The nose of a robotic mower rolls on two trailing casters, and this part holds one caster's wheel under its swivel stem. Heights are above the ground; the datum in plan is the swivel axis.

- Wheel: 70 mm across, 22 mm wide at the tread and 24 mm at its hub.
- Wheel axle: 6 mm pin, level, 35 mm high and 20 mm behind the swivel axis.
- Stem: 7.8 mm across with a knurled end 14 mm long, pushed in from above. Its collar rests on this part at 89 mm.
- The bearing above begins at 91.5 mm and does not turn.
- Worst load: 170 N upwards at the wheel, with the nose landing on one caster downhill.
- Mud, wet grass and grit; no lubrication.
- Yearly need: 16,000.

The load sits 20 mm behind the stem, so the part that grips the stem sees 170 N × 20 mm = 3.4 N m. I choose PA6-GF30, which is tough and grips a knurl well, and mould it.

The stem's hole is 7.75 mm across, slightly under the stem, and runs 15.5 mm through a 16 mm boss and the crown, so the whole knurl is held. The crown's underside lies at 73.5 mm, 3.5 mm over the wheel, for grass to pass.

Two legs, 3.5 mm thick, stand 25 mm apart and leave the wheel's hub half a millimetre each side. Each leg's axle hole carries 85 N on 6 × 3.5 mm, only 4 MPa. The legs lean back from the crown to the axle and end about 16.5 mm wide.

The mould parts between the legs, with the legs' front and rear edges drafted by 1 degree. One slide forms the wheel's gap, another the stem's hole.

CAD program (build123d, mm):

```python
"""Caster fork."""

import math
from build123d import *

def tan(degrees):
    return math.tan(math.radians(degrees))


def both(half):
    """A right half of (x, ...) rows, followed by its mirror image."""
    return [*half, *[(-x, *rest) for x, *rest in reversed(half) if x]]


def oblong(half_x, y0, y1, radius):
    return both([(half_x, y0, radius), (half_x, y1, radius)])


CASTER_D = 70
TRAIL = 20
FORK_GAP, FORK_WALL, FORK_CROWN, FORK_TOP = 25, 3.5, 77, 89
STEM_D = 7.8
AXLE_D = 6


def bends_of(corners):
    """At each corner: its point, the ways in and out, and the angle between them."""
    points = [Vector(c[0], c[1]) for c in corners]
    ways = [(b - a).normalized() for a, b in zip(points, points[1:] + points[:1])]
    return [(p, a, b, math.atan2(a.cross(b).Z, a.dot(b))) for p, a, b in zip(points, ways[-1:] + ways, ways)]


def grown(corners, grow):
    """Corners (x, y, radius), counter-clockwise, grown all round."""
    tips = [(p + Vector(a.Y + b.Y, -a.X - b.X) * grow / (1 + a.dot(b)), turn) for p, a, b, turn in bends_of(corners)]
    return [(tip.X, tip.Y, r and max(r + math.copysign(1, turn) * grow, 0.6)) for (tip, turn), (_, _, r) in zip(tips, corners)]


def outline(corners, grow=0.0):
    """A face through rounded corners."""
    corners, edges = grown(corners, grow), []
    for (tip, a, b, turn), (_, _, radius) in zip(bends_of(corners), corners):
        reach = radius * abs(math.tan(turn / 2))
        edges.append((tip - a * reach, tip + b * reach, a))
    rim = [Edge.make_line(edges[k - 1][1], start) for k, (start, _, _) in enumerate(edges)]
    rim += [Edge.make_tangent_arc(start, way, end) for start, end, way in edges if (end - start).length > 1e-6]
    return Face(Wire(rim))


def prism(corners, wide, narrow, draft=1.0, grow=0.0, plane=Plane.XY):
    """The outline at height wide, drawn in by the draft as far as height narrow."""
    face = outline(corners, grow)
    face = plane.offset(wide) * (face if (face.normal_at().Z > 0) == (narrow > wide) else -face)
    way = plane.z_dir * (narrow - wide)
    return Solid.extrude_taper(face, way, draft) if draft else Solid.extrude(face, way)


def peg(d, wide, narrow, at=(0, 0), draft=0.5, plane=Plane.XY):
    """A round boss or core pin, d across at height wide."""
    base = Plane(plane.from_local_coords((*at, wide)), plane.x_dir, plane.z_dir * math.copysign(1, narrow - wide))
    length = abs(narrow - wide)
    return Solid.make_cone(d / 2, d / 2 - length * tan(draft), length, base) if draft else Solid.make_cylinder(d / 2, length, base)


def cut(*shapes):
    add(shapes, mode=Mode.SUBTRACT)


def bores(d, places, z0, z1, draft=0.0):
    cut(*[peg(d, z0, z1, at, draft) for at in places])


axle, outer = CASTER_D / 2, FORK_GAP / 2 + FORK_WALL
with BuildPart() as fork:
    with BuildSketch(Plane.YZ):
        add(outline([(-TRAIL - 10, axle - 9, 8), (-TRAIL + 7, axle - 9, 8), (16, FORK_CROWN - 14, 10), (14, FORK_CROWN, 3), (-22, FORK_CROWN, 5)]))
    extrude(amount=outer, both=True, taper=1)
    cut(prism(oblong(FORK_GAP / 2 + 0.1, -60, 60, 0), axle - 10, FORK_CROWN - FORK_WALL, 0.6))
    add(peg(16, FORK_CROWN - 1, FORK_TOP, draft=1.5))
    bores(STEM_D - 0.05, [(0, 0)], FORK_TOP, FORK_CROWN - FORK_WALL)
    cut(peg(AXLE_D + 0.1, -outer, outer, (-TRAIL, axle), 0, Plane.YZ))

result = fork.part
```
